Front cover of a 1U rack unit. Each end carries a release button, a sliding bolt and a screwed plate behind them. Datum: centre of the rear rim; x along, y up, z to the aisle. Ends alike.

- Envelope 482.6 × 43.66, 38 deep.
- 55 cm² open; no 5 mm rod through.
- Button pad 20.4 × 30.4, flush, centred at x 201.5, z 26.8, sloping back 12°. It swings in 14° on a 3 mm pin, 22 long, at x 216.3, z 18.5. A lip inboard of the pad stops 4 below the face.
- Plate at z 10.5; 3 mm screws at x 171.4 and 227.3, y ±12.3, reaching 8 deep.
- Bolt's top at z 13.5; mustn't lift.
- Rack hooks: 35.6 overall, x 225.6–238.3, tops z 17; 0.9 float along x, 0.8 overtravel.
- Rack screw heads between the hooks: x 232.6, y 0, to 12.5 across, tops to z 6.
- 50 N pull at one end; UL 94 V-0.
- Straight-opening tools; 50,000 yearly.

Grille, pivots, guides and screw seats in one piece call for injection moulding, in PC-ABS V0, painted outside. Walls are 2 mm with 1.5° of draft.

The grille is 6 mm thick, with hexagons 4.5 mm across flats. They narrow to 4.4 mm where pins from both mould halves meet. The 410 open cells give about 65 cm².

The ends slope at 12° to lie level with the pads. The pivot cradles are open to the rear, so the pins drop in. A rib behind the face stops the button's lip.

Bosses are 6 mm across with 2.4 mm pilots. Three blind cells roof each inner boss, where open ones would break into it. A shallow moat round each outer boss thins its root against sink marks.

Guide ribs leave 0.3 mm beside the hooks, with a sloped lead-in, and seat on their tops after 0.8 mm of overtravel. Two more ribs stand 0.2 mm over the bolt.

CAD program (build123d, mm):

```python
"""Shell."""

from math import cos, radians, tan
from build123d import *

LENGTH, HEIGHT = 482.6, 43.6  # EIA-310 19 inch panel, 1U
DEPTH, SLOPE, EDGE_R = 33, 12, 0.5
WALL = 2
RIB = 1.2
INSIDE_R = 0.8
WALL_DRAFT, DRAFT, RIB_DRAFT, PLAY = 1.5, 1, 0.5, 0.2
CELL, COLUMN_PITCH, ROW_PITCH = 4.5, 5.65, 6.15
FLAT_COLUMNS, LAST_COLUMN, EDGE_ROW, BOSS_ROW = 30, 32, 3.5, 2
NOTCH_DEPTH, MOUTH_DEPTH = 4.5, 2.5
BLIND_CELLS = [(FLAT_COLUMNS, BOSS_ROW - 0.5), (FLAT_COLUMNS, BOSS_ROW + 0.5), (FLAT_COLUMNS + 1, BOSS_ROW)]
EDGE_LAND = 0.7  # clips the outermost cells a little, so that the melt fills beside them
GRILLE_DEPTH, GRILLE_END = 6, 184.5
RIB_COLUMNS, RIB_DEPTH, GUSSET, GUSSET_Z = (6.5, 18.5), 4, 6, 10
WINDOW_U, WINDOW_L, WINDOW_W, INNER_R, OUTER_R = 30, 22, 31.6, 2.5, 5
WINDOW_FLARE = 14  # degrees: room for the pad to swing
PIVOT_U, PIVOT_DEPTH, PIN_D, PIN_L, PIN_PLAY = 46, 5, 3, 22, 0.15
SLIDER_T = 3
RETAINER_Z = 10.5
RETAINER_W = 31.6
PILOT_D = 2.4
PILOT_LEAD = 0.4
BOSS_D = 6
MOAT_D = 8
CORED_IN = 0.4
INNER_BOSS_X, OUTER_BOSS_X, BOSS_Y = (FLAT_COLUMNS + 1 / 3) * COLUMN_PITCH, 227.3, BOSS_ROW * ROW_PITCH
CRADLE_Y = 9.2
CRADLE_L = 6.8
CRADLE_DROP = 1.3
REST_U, HOLD_X, HOLD_Y = 17.2, 221.5, 6
GUIDE_X, GUIDE_T, GUIDE_PLAY, GUIDE_LEAD, STOP_X = 230, 1.3, 0.3, 3.5, 224.2
REBATE_X, REBATE_W, REBATE_H = 240.1, 15, 7  # room in the end wall for a rack screw's head, to 12.5 across and 6.5 high
RACK_X = 465.1 / 2
KEEPER_W = 35.6
KEEPER_H = 19
STANDOFF = 2  # of the rim from the rack: swung out by one end, the bezel unhooks before its tip touches
OVERTRAVEL = 0.8  # the bezel goes this much further in while the sliders snap under the hooks
CREASE = (FLAT_COLUMNS + 0.5) * COLUMN_PITCH
GRILLE_BACK, MOUTH_Z = DEPTH - GRILLE_DEPTH, DEPTH - MOUTH_DEPTH
END_FACE = Plane(Location((CREASE, 0, DEPTH), (0, SLOPE, 0)))
PIVOT = END_FACE.location * Pos(PIVOT_U, 0, -PIVOT_DEPTH)
PIVOT_X, _, PIVOT_Z = PIVOT.position
PAD_BACK = PIVOT_DEPTH - WALL
SLIDER_Z = RETAINER_Z + SLIDER_T
BOSSES = [(x, y) for x in (INNER_BOSS_X, OUTER_BOSS_X) for y in (-BOSS_Y, BOSS_Y)]
FROM_LEFT, ON_FLOOR = (Align.MIN, Align.CENTER), (Align.CENTER, Align.CENTER, Align.MIN)


def drafted(section, root, tip, angle=RIB_DRAFT):
    """A section drawn up or down from the height root to the height tip, narrowing by its draft."""
    solids = Part([Solid.extrude_taper(face, (0, 0, abs(tip - root)), angle) for face in section.faces()])
    return Pos(0, 0, root) * (solids if tip > root else solids.mirror(Plane.XY))


def ceiling(x):
    """The height of the shell's inner face at x."""
    if x < GRILLE_END:
        return GRILLE_BACK
    return DEPTH - (x - CREASE) * tan(radians(SLOPE)) - WALL / cos(radians(SLOPE))


def button_outline(gap, outer_gap):
    """The window's outline, drawn in by a gap."""
    with BuildSketch() as outline:
        with Locations(((gap - outer_gap) / 2, 0)):
            Rectangle(WINDOW_L - gap - outer_gap, WINDOW_W - 2 * gap)
        fillet(outline.vertices().group_by(Axis.X)[-1], OUTER_R - gap)
        fillet(outline.vertices().group_by(Axis.X)[0], max(INNER_R - gap, EDGE_R))
    return outline.sketch


def window():
    """The button's window in the right end; it widens toward the inside."""
    flare = WALL * tan(radians(WINDOW_FLARE))
    return END_FACE.location * Pos(WINDOW_U, 0) * drafted(button_outline(-flare, -flare), -WALL, 0, WINDOW_FLARE)


def room(wall=WALL):
    """The hollow in the right half of the shell; with a thinner wall it reaches into the plastic"""
    step = GRILLE_END + wall - WALL
    roof = [(LENGTH / 2, ceiling(LENGTH / 2)), (step, ceiling(GRILLE_END)), (step, GRILLE_BACK), (0, GRILLE_BACK)]
    with BuildPart() as hollow:
        with BuildSketch(Plane.XZ):
            Polygon((0, 0), (LENGTH / 2, 0), *[(x, z + WALL - wall) for x, z in roof], align=None)
        extrude(amount=HEIGHT / 2, both=True)
        with BuildSketch():
            Rectangle(LENGTH - 2 * wall, HEIGHT - 2 * wall)
        extrude(amount=DEPTH, taper=WALL_DRAFT, mode=Mode.INTERSECT)
        fillet([e for e in hollow.edges() if e.center().X > GRILLE_END + WALL and e.center().Z > WALL], INSIDE_R)
    return hollow.part


def cell_pins(places, size, root, tip, angle, within=None):
    """Hexagonal cells at (column, row), drawn from root to tip; within is a field that clips them."""
    with BuildSketch() as cell:
        RegularPolygon(size / 2, 6, major_radius=False)
    sections = [Pos(column * COLUMN_PITCH, row * ROW_PITCH) * cell.sketch for column, row in places]
    return [drafted(section & within if within else section, root, tip, angle) for section in sections]


def honeycomb():
    """The cells of the right half: columns of six and seven by turns; part cells notch the edges."""
    half_rows, wall_lean = int(2 * EDGE_ROW), tan(radians(WALL_DRAFT))
    grid = [(column, half / 2) for column in range(LAST_COLUMN + 1)
            for half in range(-half_rows, half_rows + 1) if (column + half) % 2]
    notches = [(column, row) for column, row in grid if abs(row) == EDGE_ROW]
    mouths = [place for place in grid if place not in notches]
    with BuildSketch() as face:
        Rectangle(LENGTH, HEIGHT - 2 * (DEPTH * wall_lean + EDGE_LAND))

    # behind its mouth each open cell widens again, between the long walls and the cross ribs
    throats = [(column, row) for column, row in mouths if (column, abs(row)) not in BLIND_CELLS]
    throat = CELL - 2 * MOUTH_DEPTH * tan(radians(DRAFT)) + 2 * (MOUTH_Z - GRILLE_BACK) * wall_lean
    with BuildSketch() as back:
        Rectangle(LENGTH, HEIGHT - 2 * (GRILLE_BACK * wall_lean + WALL))
        with Locations([(column * COLUMN_PITCH, 0) for column in RIB_COLUMNS]):
            Rectangle(RIB, HEIGHT, mode=Mode.SUBTRACT)
    return (cell_pins(notches, CELL, DEPTH, DEPTH - NOTCH_DEPTH, DRAFT)
            + cell_pins(mouths, CELL, DEPTH, MOUTH_Z, DRAFT, face.sketch)
            + cell_pins(throats, throat, GRILLE_BACK, MOUTH_Z, WALL_DRAFT, back.sketch))


def cross_rib():
    """Ties the grille to both long walls, between two columns of cells"""
    y, z = HEIGHT / 2 - WALL, GRILLE_BACK - RIB_DEPTH
    with BuildPart() as rib:
        with BuildSketch(mode=Mode.PRIVATE) as root:
            Rectangle(RIB, 2 * y)
        add(drafted(root.sketch, GRILLE_BACK, GUSSET_Z))
        with BuildSketch(Plane.YZ):
            Polygon((-y, GUSSET_Z), (y, GUSSET_Z), (y - GUSSET, z), (GUSSET - y, z), align=None)
        extrude(amount=RIB, both=True, mode=Mode.SUBTRACT)
    return rib.part


def latch_ribs():
    """The ribs in the right end that guide the keeper and hold the slider down"""
    top, seat = ceiling(HOLD_X) + WALL / 2, KEEPER_H - STANDOFF + OVERTRAVEL
    wall, flank = HEIGHT / 2 - WALL, KEEPER_W / 2 + GUIDE_PLAY
    with BuildPart() as ribs:
        # a guide and a stop on the long wall; the hook floats 0.9 each way between the stop and the end wall
        with BuildSketch(mode=Mode.PRIVATE) as roots:
            with Locations((STOP_X, HEIGHT / 2), (GUIDE_X, HEIGHT / 2)):
                Rectangle(GUIDE_T, (HEIGHT - RETAINER_W) / 2 - PLAY, align=(Align.CENTER, Align.MAX))
        add(drafted(roots.sketch, top, 0))

        # the guide leads the hook in, carries the bezel's weight on it, and seats on its top
        with BuildSketch(Plane.YZ.offset(GUIDE_X)):
            Polygon((0, 0), (wall, 0), (flank + (seat - GUIDE_LEAD) * tan(radians(RIB_DRAFT)), GUIDE_LEAD),
                    (flank, seat), (0, seat), align=None)
        extrude(amount=GUIDE_T, both=True, mode=Mode.SUBTRACT)

        # a rib over the slider
        with BuildSketch(mode=Mode.PRIVATE) as root:
            with Locations((HOLD_X, HOLD_Y)):
                Rectangle(LENGTH / 2 - HOLD_X, RIB, align=FROM_LEFT)
        add(drafted(root.sketch, top, SLIDER_Z + PLAY))
        mirror(about=Plane.XZ)
        add(room(WALL / 2), mode=Mode.INTERSECT)
    return ribs.part


with BuildPart() as shell:
    # the right half: a drafted bar with a sloping end, hollow from behind
    with BuildSketch():
        Rectangle(LENGTH, HEIGHT)
    extrude(amount=DEPTH, taper=WALL_DRAFT)
    split(bisect_by=END_FACE, keep=Keep.BOTTOM)
    split(bisect_by=Plane.YZ)
    crease = shell.edges().sort_by_distance((CREASE, 0, DEPTH))[0]
    fillet([e for e in shell.edges() if e != crease and min(e.center().X, e.center().Z) > WALL], EDGE_R)
    add([room(), window()], mode=Mode.SUBTRACT)

    # rebate for the rack screw's head
    with BuildSketch():
        with Locations((RACK_X, 0)):
            Rectangle(REBATE_X - RACK_X, REBATE_W, align=FROM_LEFT)
    extrude(amount=REBATE_H, taper=RIB_DRAFT, mode=Mode.SUBTRACT)

    # cross ribs and the latch's ribs
    with Locations([(column * COLUMN_PITCH, 0) for column in RIB_COLUMNS]):
        add(cross_rib())
    add(latch_ribs())

    # rest rib: the button's lip lands on it and sets the pad flush
    with BuildSketch(END_FACE.offset(-WALL / 2)):
        with Locations((REST_U, 0)):
            Rectangle(RIB, HEIGHT - 2 * WALL)
    extrude(amount=PAD_BACK / cos(radians(SLOPE)), dir=(0, 0, -1))

    # cradles for the pivot pin
    with BuildSketch(mode=Mode.PRIVATE) as cradles:
        with Locations((PIVOT_X, -CRADLE_Y), (PIVOT_X, CRADLE_Y)):
            Rectangle(CRADLE_L, RIB)
    add(drafted(cradles.sketch, ceiling(PIVOT_X) + WALL / 2, PIVOT_Z - CRADLE_DROP))
    with BuildSketch(Plane.XZ):
        with Locations((PIVOT_X, PIVOT_Z - PIN_D / 2)):
            SlotCenterToCenter(PIN_D, PIN_D + 2 * PIN_PLAY, rotation=90)
    extrude(amount=PIN_L / 2, both=True, mode=Mode.SUBTRACT)

    # screw bosses: the inner pair stands under the blind cells, the outer pair in moats against sink
    with Locations([Location((OUTER_BOSS_X, y, ceiling(OUTER_BOSS_X)), (0, SLOPE, 0)) for y in (-BOSS_Y, BOSS_Y)]):
        Cone(MOAT_D / 2, MOAT_D / 2 - CORED_IN, CORED_IN, align=ON_FLOOR, mode=Mode.SUBTRACT)
    for x, y in BOSSES:
        root, mouth = ceiling(x) + (WALL + CORED_IN) / 2, PILOT_D / 2 + PILOT_LEAD
        with BuildSketch(Plane(origin=(x, y, root))):
            Circle(BOSS_D / 2)
        extrude(amount=RETAINER_Z - root, taper=RIB_DRAFT)
        with BuildSketch(Plane(origin=(x, y, RETAINER_Z))):
            Circle(PILOT_D / 2)
        extrude(amount=ceiling(x) + CORED_IN - RETAINER_Z, taper=RIB_DRAFT, mode=Mode.SUBTRACT)
        with Locations((x, y, RETAINER_Z)):
            Cone(mouth, 0, mouth, align=ON_FLOOR, mode=Mode.SUBTRACT)

    # the cells, then the left half
    add(honeycomb(), mode=Mode.SUBTRACT)
    mirror(about=Plane.YZ)

result = shell.part
```
